- Radial bearing for a small motor's rotor, one at each end; the same part in both places.
- Pocket: drawn in sheet steel, 5.5 mm across and 3 mm deep, with a 0.3 mm corner radius and a 3 mm hole in its floor.
- Shaft: 2.03 mm, hardened and ground; about 0.03 mm of play.
- A 5 mm PTFE thrust washer runs on the bushing's open face and must not rub on the sheet round the pocket.
- Load: 3 N at up to 5,200 rpm for good; 14 N at standstill in a stall.
- Never oiled again after assembly; indoors.
- 400,000 a year.

With no service, the bearing has to hold its own oil, so it is porous sintered iron, filled under vacuum. The load gives 3 / (2.03 × 3.2) = 0.5 MPa at 0.55 m/s, which is light duty for such a bearing.

It is pressed to shape and the bore is never cut, as cutting would smear the pores shut. Instead, the pin that presses the bushing home sizes the bore, drawn at 2.06 mm. The outside is 5.57 mm, a 0.07 mm press, which suits a drawn pocket.

At 3.2 mm long it stands 0.2 mm out of the pocket, so the washer runs on the bushing alone. The outer edges have 0.3 mm chamfers that clear the pocket's corner radius and let it seat on the floor. Every chamfer ends in a 0.15 mm flat, so the punches have no feather edge. Both ends are alike, so it can't go in the wrong way round.

The model, in build123d:

```python
"""Rotor bushing. Oil-filled and porous, pressed home on the floor of its pocket; it runs on the hardened shaft."""

import math
from build123d import *

BUSHING_PRESS = 0.07  # porous bushings in sheet, pressed in over a sizing pin that keeps their bores
EDGE = 0.15
LAND = 0.15  # a sintered chamfer ends in this flat, so that its punch has no feather edge
POCKET_D = 5.5
POCKET_R = 0.3
ROTOR_BUSHING_L, ROTOR_BORE = 3.2, 2.06


def section(points, plane=Plane.XZ):
    """A half section to revolve: (r, z) corners, or (r, z, radius) where the corner is rounded."""
    with BuildSketch() as half:
        Polygon(*[p[:2] for p in points], align=None)
        for r, z, radius in (p for p in points if len(p) == 3):
            fillet(half.vertices().sort_by_distance((r, z, 0))[0], radius)
    return plane * half.sketch


def pressed_wall(r, start, end, into, edge=EDGE):
    """(r, z) along a sintered wall from one face to the other, with a chamfer and its land at each; into is 1 if the metal lies outside r, else -1."""
    rise = math.copysign(edge, end - start)
    return [(r + into * (LAND + edge), start), (r + into * LAND, start + rise), (r, start + rise), (r, end - rise), (r + into * LAND, end - rise), (r + into * (LAND + edge), end)]


with BuildPart() as bushing:
    revolve(section(pressed_wall((POCKET_D + BUSHING_PRESS) / 2, 0, ROTOR_BUSHING_L, -1, POCKET_R) + pressed_wall(ROTOR_BORE / 2, ROTOR_BUSHING_L, 0, 1)), Axis.Z)

result = bushing.part
```
